In a two-cell battery tray, this contact presses on the minus end of one AA cell and connects it to the plus end of its neighbour. Datum: the inside of the tray's end wall.

- Two 3 mm eyelets, 14.8 mm apart, fix it to the wall. Their heads are 5.2 mm across.
- The neighbour's plus end rests on one eyelet's head, so little may build up beneath it.
- The minus end stands 3.6 mm from the wall with the longest cell, and about 5 mm with a short one.
- Push on the cell: 3 to 10 N over that range.
- Carries 0.9 A at most.
- The cells are changed by hand, many times.
- 50,000 a year.

Spring and link can be a single wire, which saves a joint between the cells. I form it from 0.6 mm spring steel with nickel plating.

It starts as an open eye with a 3.1 mm bore for the plus eyelet and runs straight for 14.8 mm. It then curls part of the way round the second eyelet and rises into the spring. Under the plus eyelet's head there is only one wire thickness.

The spring has to close to 3.6 mm, so it is a cone: successive half turns shrink from 4.15 to 2.75 mm radius and partly nest. Free, it stands 11.3 mm high.

With about 4.3 working turns of 7 mm mean diameter the rate begins at 79,000 x 0.6⁴ / (8 x 4.3 x 7³) = 0.87 N/mm. That gives about 5.5 N on a short cell. From there the widest turns close, the first at about 5.4 N and the second at 7.4 N. Of the 7.7 mm travel to the longest cell these two take 4.5 mm, and the rise over the tail 0.2 mm. The last two turns, 6.1 mm in mean diameter, take the other 3 mm at 79,000 x 0.6⁴ / (8 x 2 x 6.1³) = 2.8 N/mm, so the longest cell gets about 8.4 N, still under 10 N. The stress is highest in the third turn, about 660 MPa, which hard-drawn wire stands repeatedly.

The part in build123d (millimetres):

```python
"""Link spring. Its tail joins the two cells in series."""

from math import cos, radians, sin
from build123d import *

CELL_X = 7.4
SPRING_WIRE, SPRING_EYE_R, SPRING_PITCH = 0.6, 1.85, 2.7
SPRING_COILS = [(120, SPRING_EYE_R, 0), (80, 3.05, 0), (100, 3.05, 3),
                *[(180, 4.15 - 0.2 * k, SPRING_PITCH) for k in range(7)], (180, 2.75, 0.8)]
LINK_SPRING = [(135, SPRING_EYE_R, 0), (135, SPRING_EYE_R, 0), (2 * CELL_X,), *SPRING_COILS]


def wire_start(moves):
    """Where a spring's wire begins, and its heading, so that its last eye lies about the z axis."""
    lead_in = moves[:-len(SPRING_COILS)]
    heading = -sum(move[0] for move in lead_in if len(move) > 1)
    back = sum(move[0] for move in lead_in if len(move) == 1)
    return Vector(SPRING_EYE_R * sin(radians(heading)) - back, -SPRING_EYE_R * cos(radians(heading)), SPRING_WIRE / 2), heading


moves = LINK_SPRING

at, heading = wire_start(moves)
points = [at]
for move in moves:
    ahead = Vector(1, 0, 0).rotate(Axis.Z, heading)
    if len(move) == 1:
        points += [at + ahead * k for k in range(1, round(move[0]))] + [at + ahead * move[0]]
    else:
        angle, radius, pitch = move
        arm, steps = ahead.rotate(Axis.Z, -90) * radius, round(angle / 20)
        points += [at - arm + arm.rotate(Axis.Z, a) + (0, 0, pitch * a / 360) for a in (angle * k / steps for k in range(1, steps + 1))]
        heading += angle
    at = points[-1]
with BuildPart() as spring:
    with BuildLine():
        path = Spline(*points)
    with BuildSketch(Plane(path @ 0, z_dir=path % 0)):
        Circle(SPRING_WIRE / 2)
    sweep()

result = spring.part
```
